Inside a diluter, one piece carries the main circuit board and the motor driver over the arm's drive; positions are in mm from the arm post's axis, y to the rear, z from the bench, with the floor at z = 14. The board needs M3 posts at (±61, 17.5) and (±61, 132) with its underside at z = 76.5; the driver, 63.5 square, stands upright facing forward with its back at y = -22.5 and M3 screws at x = ±30, z = 42.8 and 87.3. It screws to the floor at (±54, -41.5), to a bearing block's top at (0, 28.5, 64.5) and to a rear plate's inner face, y = 141, at x = ±55, z = 56.5, all M4; the 22 mm post and a clutch screw at (-37, 7), up to z = 65, come up through it, two ribbons pass below z = 22, and 300 are made a year. The top also takes M3 clinch nuts at (-41, 27) and (-28, 27) for a guard over the clutch, a grommet in a 16 mm hole at (-12, 48) for the wires of the arm's Hall switches, and a cable tie for the mains leads through 3.2 mm holes at (-61, 80) and (-51, 80).

The driver reaches from z = 33 to 97, while the shelf's top must lie on the block at 64.5. One sheet does both: 304, 1.5 mm thick, laser cut and bent into a toe, a wall, a top and a rear lip. A tab, 83 mm wide, is cut out of the top and stays in line with the wall up to z = 103, so the driver has a flat back without a second bracket.

The opening that the tab leaves, 89 mm wide and 42 mm deep, also passes the post and the clutch's screw.

A slit of 2 mm runs from the opening to the rear edge, so that each side of the top can be bent past the tab. The two halves are held by the wall in front and by the lip's screws behind. A window, 101 mm wide and 10 mm high, lets the ribbons through at the floor.

CAD program (FreeCAD, mm):

```python
"""Shelf. Carries the main board; the driver's tab is lanced out of its top. The origin is on the bench under the post, 14 below the floor."""

import FreeCAD as App
import Part
from FreeCAD import Vector

SIDES = (-1, 1)
CLEAR = {3: 3.4, 4: 4.5, 5: 5.5, 6: 6.6}
CLINCH = {3: (4.2, 6.3, 1.5), 4: (5.4, 7.9, 2), 5: (6.4, 8.7, 2), 6: (8.7, 11, 4)}  # shank, body, height
STANDOFF = {3: 4.2, 4: 7.1}
THICK, THIN = 2, 1.5
FOOT_H = 12
DECK = FOOT_H + THICK
SHELF_W, SHELF_Z, WALL_Y, TOE_Y = 133, 66, -22.5, -48.5
DRIVER_TAB_W, DRIVER_TAB_TOP, OPENING_W, OPENING_Y = 83, 103, 89, 20
SLIT_X, SLIT_W = 30, 2  # parts the top under the board, so that each side bends past the tab
WINDOW_W, WINDOW_TOP, WINDOW_Y = 101, 24, -29
TOE_SCREWS = [(s * 54, -41.5) for s in SIDES]
REAR_Y = 141
LIP_Z = 50.5
LIP_SCREWS = [(s * 55, 56.5) for s in SIDES]
MAINS_TIE_AT = (-56, 80)
MAINS_TIE_SPAN = 10
TIE_HOLE = 3.2
MAINS_TIE_HOLES = [(MAINS_TIE_AT[0] + s * MAINS_TIE_SPAN / 2, MAINS_TIE_AT[1]) for s in SIDES]
DRIVER_Z = 65
DRIVER_SCREWS = [(sx * 30, DRIVER_Z + sz * 22.25) for sx in SIDES for sz in SIDES]
BOARD_SCREWS = [(s * 61, y) for y in (17.5, 132) for s in SIDES]
HALL_GROMMET_AT = (-12, 48)
HALL_GROMMET_HOLE = 16
GUARD_SCREWS = [(-41, 27), (-28, 27)]
BLOCK_SCREW_Y = 28.5


def edges_at(shape, points):
    """Edges of the shape whose middles lie at the points."""
    return [e for e in shape.Edges if any(e.CenterOfMass.distanceToPoint(Vector(*p)) < 1e-3 for p in points)]


corner, sill = 6, SHELF_Z - 4

# bent sheet, drawn with sharp bends and then rounded
wall_in, rear_in, top_in = WALL_Y + THIN, REAR_Y - THIN, SHELF_Z - THIN
section = [(TOE_Y, DECK), (wall_in, DECK), (wall_in, top_in), (rear_in, top_in), (rear_in, LIP_Z),
           (REAR_Y, LIP_Z), (REAR_Y, SHELF_Z), (WALL_Y, SHELF_Z), (WALL_Y, DECK + THIN), (TOE_Y, DECK + THIN)]
outline = Part.makePolygon([Vector(-SHELF_W / 2, y, z) for y, z in section + section[:1]])
shelf = Part.Face(outline).extrude(Vector(SHELF_W, 0, 0))
shelf = shelf.makeFillet(2 * THIN, edges_at(shelf, [(0, wall_in, DECK), (0, WALL_Y, SHELF_Z), (0, REAR_Y, SHELF_Z)]))
shelf = shelf.makeFillet(THIN, edges_at(shelf, [(0, WALL_Y, DECK + THIN), (0, wall_in, top_in), (0, rear_in, top_in)]))
shelf = shelf.makeChamfer(corner, edges_at(shelf, [(s * SHELF_W / 2, TOE_Y, DECK + THIN / 2) for s in SIDES]))

opening = Part.makeBox(OPENING_W, OPENING_Y - WALL_Y, SHELF_Z - sill, Vector(-OPENING_W / 2, WALL_Y, sill))
slit = Part.makeBox(SLIT_W, REAR_Y, SHELF_Z - LIP_Z, Vector(SLIT_X - SLIT_W / 2, 0, LIP_Z))
window = Part.makeBox(WINDOW_W, -WINDOW_Y, WINDOW_TOP - DECK, Vector(-WINDOW_W / 2, WINDOW_Y, DECK))
shelf = shelf.cut([opening, slit, window])

tab = Part.makeBox(DRIVER_TAB_W, THIN, DRIVER_TAB_TOP - sill, Vector(-DRIVER_TAB_W / 2, WALL_Y, sill))
tab = tab.makeChamfer(3.5, edges_at(tab, [(s * DRIVER_TAB_W / 2, WALL_Y + THIN / 2, DRIVER_TAB_TOP) for s in SIDES]))
shelf = shelf.fuse(tab).removeSplitter()

holes = []
for y, spots, size in ((WALL_Y, DRIVER_SCREWS, 3), (REAR_Y - THIN, LIP_SCREWS, 4)):
    for x, z in spots:
        holes.append(Part.makeCylinder(CLINCH[size][0] / 2, THIN, Vector(x, y, z), Vector(0, 1, 0)))
for spots, diameter in (
    (TOE_SCREWS + [(0, BLOCK_SCREW_Y)], CLEAR[4]),
    (BOARD_SCREWS, STANDOFF[3]),
    (GUARD_SCREWS, CLINCH[3][0]),
    ([HALL_GROMMET_AT], HALL_GROMMET_HOLE),
    (MAINS_TIE_HOLES, TIE_HOLE),
):
    for x, y in spots:
        holes.append(Part.makeCylinder(diameter / 2, SHELF_Z, Vector(x, y, DECK)))

result = shelf.cut(holes)
Part.show(result)
```
